One blade of a two-blade folding rotor for a survey drone. Seen from above, the rotor turns counter-clockwise. Datum: the blade's pivot axis at the middle of its root, x towards the tip.

The pivot is a 5 mm metal post, 22 mm from the rotor axis. Between the washers on that post there is 5.5 mm for the root, and the washers are 10 mm across. The blade must swing at least 90° each way to stow. The tip may reach 220 mm from the rotor axis.

In hover the rotor turns at 3,950 rpm and each blade lifts 7 N; the peak is 5,800 rpm and 15 N. It meets rain, grit and −20 to 55 °C, and crews replace blades often, so each must match the last in shape and weight. 600 a year, plus spares.

The pull of rotation and the bending from lift both load the root. I estimate the blade at 17 g, centred about 97 mm from the rotor axis. At 5,800 rpm it pulls with some 600 N. The eye is 16 mm across with a 5.2 mm bore, which leaves two sides of 5.4 × 5.5 mm, or about 10 MPa on average. The blade's weight lies level with the root, so this pull does not add much bending.

Lift loads it more. At the peak, 15 N acts some 130 mm beyond the pivot. That is 1.9 N m at the eye, whose two sides have a section modulus of 54 mm³: about 35 MPa. The neck is weakest 9 mm from the pivot, where 1.8 N m on some 37 mm³ gives about 50 MPa, or 60 MPa with the pull. This is the upper bound, for as the blade flexes upward the pull takes back part of the bending. Moist PA6 with 30% glass breaks at about 100 MPa at room temperature, so the neck holds there by a factor of about 1.6, and by less at 55 °C.

Moulding gives every spare the same shape and weight. PA6 with 30% glass is stiff and stands knocks.

The tip is 194 mm from the pivot, for a rotor of 432 mm. Seen from above, the blade is widest, 35.5 mm, at the end of the neck and narrows outward. Twist falls from about 20° there to 10° near the tip, because the outer sections move faster and need less angle. The edges are blunt, 0.9 mm, so that the plastic fills them. The last few millimetres turn up.

The model, in FreeCAD:

```python
"""CCW blade."""

import FreeCAD as App
import Part
from FreeCAD import Vector

HUB_POST_D = 5
ROOT_D = 16
ROOT_T = 5.5
BLADE_NECK = [(3, 6.9, 0, -6.9, 0, 2.1, 2.1), (9, 7.6, 0.3, -7.8, -0.2, 2.2, 2.2), (16, 8.8, 1.8, -10.8, -1.4, 2.4, 1.9),
              (24, 11, 3.6, -17, -4.4, 2.5, 1.1), (32, 12.5, 4.6, -23, -8.5, 2.6, 0.3)]
BLADE_SPAN = [BLADE_NECK[-1], (55, 13.5, 4.5, -21.5, -7.3, 2.5, 0.2), (82, 12.5, 3.6, -19, -5.6, 2.2, 0.2), (108, 11, 2.6, -16.4, -4.4, 1.9, 0.2),
              (134, 9.5, 1.6, -13.8, -3.6, 1.5, 0.2), (160, 8, 0.7, -11.2, -3.1, 1.2, 0.2), (188, 6.4, -0.2, -8.4, -2.7, 0.9, 0.2)]
BLADE_TIP = [BLADE_SPAN[-1], (191.5, 5.6, 0.4, -8.1, -1.6, 0.9, 0.2), (194, 3.6, 2.4, -7.6, 1, 0.9, 0.2)]
BLADE_LAND = 0.9  # blunt edges


def spline(points, steps):
    curve = Part.BSplineCurve()
    curve.interpolate(Points=points, Parameters=steps)
    return curve.toShape()


def airfoil(x, lead_y, lead_z, trail_y, trail_z, above, below):
    """One section of the blade: thickest a third of the way back."""
    shape = [(0, 0), (0.06, 0.48), (0.17, 0.85), (0.33, 1), (0.55, 0.85), (0.78, 0.48), (1, 0)]
    top, bottom = ([Vector(x, lead_y + f * (trail_y - lead_y), lead_z + f * (trail_z - lead_z) + way * (BLADE_LAND / 2 + k * thick)) for f, k in shape]
                   for way, thick in ((1, above), (-1, below)))
    steps = [float(f) for f, _ in shape]
    return Part.Wire([spline(top, steps), Part.makeLine(top[-1], bottom[-1]),
                      spline(bottom, steps), Part.makeLine(bottom[0], top[0])])


hand = 1

base = Vector(0, 0, -ROOT_T / 2)
blade = Part.makeCylinder(ROOT_D / 2, ROOT_T, base)
for rows in (BLADE_NECK, BLADE_SPAN, BLADE_TIP):
    blade = blade.fuse(Part.makeLoft([airfoil(*row) for row in rows], True, False, False, 8))
blade = blade.removeSplitter()
blade = blade.cut(Part.makeCylinder((HUB_POST_D + 0.2) / 2, ROOT_T, base))
if hand < 0:
    blade = blade.mirror(Vector(0, 0, 0), Vector(0, 1, 0))

result = blade
Part.show(result)
```
